- Spacer that stops the four arms of a small quadcopter frame from being pushed inward.
- Datum: frame centre, x forward. The arms' flat roots end at x = ±12.85, from the centre line out to y = ±10.6.
- The arms are 3 mm thick and clamped between two floor plates. This part must not take any of that clamping.
- It hangs from the upper floor plate, which has M2 threads on a 20 x 20 mm square. Screws come from below.
- A bump of 50 N along one arm, which stands at 65 degrees to x, sends about 21 N into this part.
- A stand's key reaches up through the middle, at this part's height within x 0 to 7 and y ±2, its way on and off included.
- Non-conducting, light and cheap; indoor use.
- 1,000 a year.

The arms need 3 mm between the floor plates, so I make this piece 2 mm thick. It hangs against the upper plate with 1 mm free below and stays out of the clamp.

Its ends lie at x = ±12.8, which leaves 0.05 mm to each root. The push runs through the ends and sides, so the middle is open: 18.6 x 16.4 mm with 3 mm corners, leaving end bars 3.5 mm wide. Taken as a beam over the opening, a bar sees 21 × 16.4 / 4 = 86 N·mm, or about 21 MPa.

Phenolic laminate carries that, doesn't conduct, and is routed from sheet without tooling. Rounded lobes of 2.8 mm radius surround the four screws. Their holes are countersunk from below to 4.2 mm, so that M2 heads lie flush, with 0.7 mm of rim outside.

The part in FreeCAD (millimetres):

```python
"""Lock plate."""

import math

import FreeCAD as App
import Part
from FreeCAD import Vector

PLATE = 2
M2, M3 = 2, 3
CLEARANCE = {M2: 2.2, M3: 3.2}  # ISO 273, fine
SUNK_HEAD = {M2: 3.8, M3: 6}  # DIN 7991, 90 degrees
SUNK_RIM = 0.2
COUNTERSINK = {thread: head + 2 * SUNK_RIM for thread, head in SUNK_HEAD.items()}  # the head lies flush, rim and all
STACK = 20  # 20 x 20 flight stack
LOCK_LOBE = 2.8
WAIST_Y = 11.5
LOCK_OPENING = (18.6, 16.4, 3)
LOCK_BLEND = 2


def pair(x, y):
    return [(x, y), (x, -y)]


def four(x, y):
    return pair(x, y) + pair(-x, y)


STACK_HOLES = four(STACK / 2, STACK / 2)

# One corner of the outline: the lobe round the hole, blended into the waist
lobe = Vector(STACK / 2, STACK / 2, 0)
blend_y = WAIST_Y + LOCK_BLEND
blend_x = lobe.x - math.sqrt((LOCK_LOBE + LOCK_BLEND) ** 2 - (blend_y - lobe.y) ** 2)
blend = Vector(blend_x, blend_y, 0)
to_lobe = (lobe - blend).normalize()
touch = blend + to_lobe * LOCK_BLEND
blend_middle = blend + (to_lobe + Vector(0, -1, 0)).normalize() * LOCK_BLEND
waist_end = Vector(blend_x, WAIST_Y, 0)
side_end = lobe + Vector(LOCK_LOBE, 0, 0)
lobe_top = lobe + Vector(0, LOCK_LOBE, 0)

edges = []
for sx, sy in four(1, 1):
    for points in ((side_end, lobe_top, touch), (touch, blend_middle, waist_end)):
        edges.append(Part.Arc(*[Vector(sx * p.x, sy * p.y, 0) for p in points]).toShape())
for side in (1, -1):
    edges.append(Part.makeLine(Vector(-blend_x, side * WAIST_Y, 0), Vector(blend_x, side * WAIST_Y, 0)))
    edges.append(Part.makeLine(Vector(side * side_end.x, -side_end.y, 0), Vector(side * side_end.x, side_end.y, 0)))

outline = Part.Wire(Part.sortEdges(edges)[0])
plate = Part.Face(outline).extrude(Vector(0, 0, PLATE))

length, width, radius = LOCK_OPENING
opening = Part.makeBox(length, width, PLATE, Vector(-length / 2, -width / 2, 0))
opening = opening.makeFillet(radius, [e for e in opening.Edges if abs(e.Length - PLATE) < 0.01])
plate = plate.cut(opening)

hole_radius = CLEARANCE[M2] / 2
sink_radius = COUNTERSINK[M2] / 2
for x, y in STACK_HOLES:  # countersunk from below
    base = Vector(x, y, 0)
    plate = plate.cut(Part.makeCylinder(hole_radius, PLATE, base))
    plate = plate.cut(Part.makeCone(sink_radius, hole_radius, sink_radius - hole_radius, base))

result = plate
Part.show(result)
```
